- Bowed front rail between drawer and door of a cabinet. Visible, red-brown.
- Datum: mid-length x 0, post fronts y 0 (backward positive), underside z 0. The drawer runs over z 22.
- Posts at x ±152: mortises y 6–14 and 20–28, 22.5 deep, z 1.6–20.4, ends R3.
- Face: radius 730, 16 forward at the middle.
- Behind: runners from y 34.5; a board's 5 mm tongue at z 8.5–13.5 reaches forward to y 29.5.
- Door pivot at x 129.4, y 4.3: plate 34 × 10 × 3, round-ended, turned 8.4° along the bow, flush below, held by two 3 × 16 wood screws 12 either side of the pivot. The pivot's 6 mm screw goes in from above; the 10 mm head lies at z 15–19.5. Neither may touch wood.
- Door catch at x −130.3, y 5.4, from below: body 10 across, 14 long.
- Loads: drawer 62 N down; pivot 290 N sideways.
- 200 a year.

Drawer, door pivot and catch all meet in 22 mm of height. The rail is cherry, 34 deep at the posts and 50 at the middle. Tenons are cut while the blank is square; then the router cuts the bow, with the flat rear face as its seat.

A tenon can be only 14 high between its 4 mm shoulders, so two stand side by side at each end and double the glue area.

From below, the pivot's hole is 7 wide; from z 13 up it opens to 11. The screw head therefore touches no wood and ends 2.5 below the drawer's track. The plate lies in a 3 mm recess with pilot holes for two wood screws.

The catch bore is blind, 15 deep, and leaves 7 mm of wood under the drawer. A groove 5.2 high and 5 deep along the rear takes the board.

CAD program (FreeCAD, mm):

```python
"""Middle rail."""

import math

import FreeCAD as App
import Part
from FreeCAD import Vector

WIDTH = 400
POST = 48
HALF = WIDTH / 2 - POST  # half of the opening
BOW = 16
BOW_R = (HALF**2 + BOW**2) / (2 * BOW)
BOW_Y = BOW_R - BOW  # centre of the bow
FIT = 0.1
LEAD = 1  # spare depth of the pilot holes and the catch bore
GROOVE = 5
PLY_TONGUE = 5  # the edge of the board behind is sized, as 6 plywood comes from 5.4 to 6.5 thick
RAIL_D = 34
MIDDLE_H = 22
TENON_T = 8
TENON_L = 22
CHEEK = 6
SHOULDER = 4
TWIN = (CHEEK, RAIL_D - CHEEK - TENON_T)
DOOR_T = 18
FIELD_X = 107
FIELD_A = math.degrees(math.asin(FIELD_X / BOW_R))
PIVOT_X = 24
PLATE_W = 10
RAIL_PLATE_T, RAIL_PLATE_XS, RAIL_PLATE_L = 3, (-12, 12), 34
JOURNAL_HOLE, HEAD_HOLE, HEAD_FLOOR = 7, 11, 13  # the pivot screw touches no wood
SHORT_SCREW_L = 16
PILOT_D = 2.1
CATCH_X, CATCH_Y = 25, 10  # from the inner edge and the face of the door's upright
CATCH_D = 10
CATCH_L = 14


def on_bow(angle):
    """A place on the bowed face: x along it, y into the wood."""
    turn = App.Placement(Vector(0, BOW_Y, 0), App.Rotation(Vector(0, 0, 1), angle))
    return turn * App.Placement(Vector(0, -BOW_R, 0), App.Rotation())


HINGE = on_bow(FIELD_A) * App.Placement(Vector(PIVOT_X, DOOR_T / 2, 0), App.Rotation())
CATCH = on_bow(-FIELD_A).multVec(Vector(-CATCH_X, CATCH_Y, 0))


# A solid blank with a bowed face and a flat rear
bow = Part.Arc(Vector(-HALF, 0, 0), Vector(0, -BOW, 0), Vector(HALF, 0, 0)).toShape()
back = Part.makePolygon(
    [
        Vector(HALF, 0, 0),
        Vector(HALF, RAIL_D, 0),
        Vector(-HALF, RAIL_D, 0),
        Vector(-HALF, 0, 0),
    ]
)
rail = Part.Face(Part.Wire([bow] + back.Edges)).extrude(Vector(0, 0, MIDDLE_H))

# Tenons
for y in TWIN:
    rail = rail.fuse(
        Part.makeBox(
            2 * (HALF + TENON_L),
            TENON_T,
            MIDDLE_H - 2 * SHOULDER,
            Vector(-HALF - TENON_L, y, SHOULDER),
        )
    )

# Panel groove
groove_w = PLY_TONGUE + 2 * FIT
rail = rail.cut(
    Part.makeBox(
        2 * HALF,
        GROOVE,
        groove_w,
        Vector(-HALF, RAIL_D - GROOVE, (MIDDLE_H - groove_w) / 2),
    )
)

# Recess and pilot holes for a rail plate, and the pivot screw's way in from the far face
r = PLATE_W / 2 + FIT
end = RAIL_PLATE_L / 2 + FIT
c = end - r  # centre of the recess's round ends
recess = Part.Wire(
    [
        Part.LineSegment(Vector(-c, -r, 0), Vector(c, -r, 0)).toShape(),
        Part.Arc(Vector(c, -r, 0), Vector(end, 0, 0), Vector(c, r, 0)).toShape(),
        Part.LineSegment(Vector(c, r, 0), Vector(-c, r, 0)).toShape(),
        Part.Arc(Vector(-c, r, 0), Vector(-end, 0, 0), Vector(-c, -r, 0)).toShape(),
    ]
)
sink = HEAD_HOLE / 2 / math.tan(math.radians(118 / 2))
cutters = [Part.Face(recess).extrude(Vector(0, 0, RAIL_PLATE_T))]
for x in RAIL_PLATE_XS:
    cutters.append(Part.makeCylinder(PILOT_D / 2, SHORT_SCREW_L + LEAD, Vector(x, 0, 0)))
cutters += [
    Part.makeCylinder(JOURNAL_HOLE / 2, HEAD_FLOOR),
    Part.makeCone(0, HEAD_HOLE / 2, sink, Vector(0, 0, HEAD_FLOOR - sink)),
    Part.makeCylinder(HEAD_HOLE / 2, MIDDLE_H - HEAD_FLOOR, Vector(0, 0, HEAD_FLOOR)),
]
for cutter in cutters:
    cutter.Placement = HINGE
    rail = rail.cut(cutter)

# Catch
rail = rail.cut(Part.makeCylinder(CATCH_D / 2, CATCH_L + LEAD, CATCH))

result = rail.removeSplitter()
Part.show(result)
```
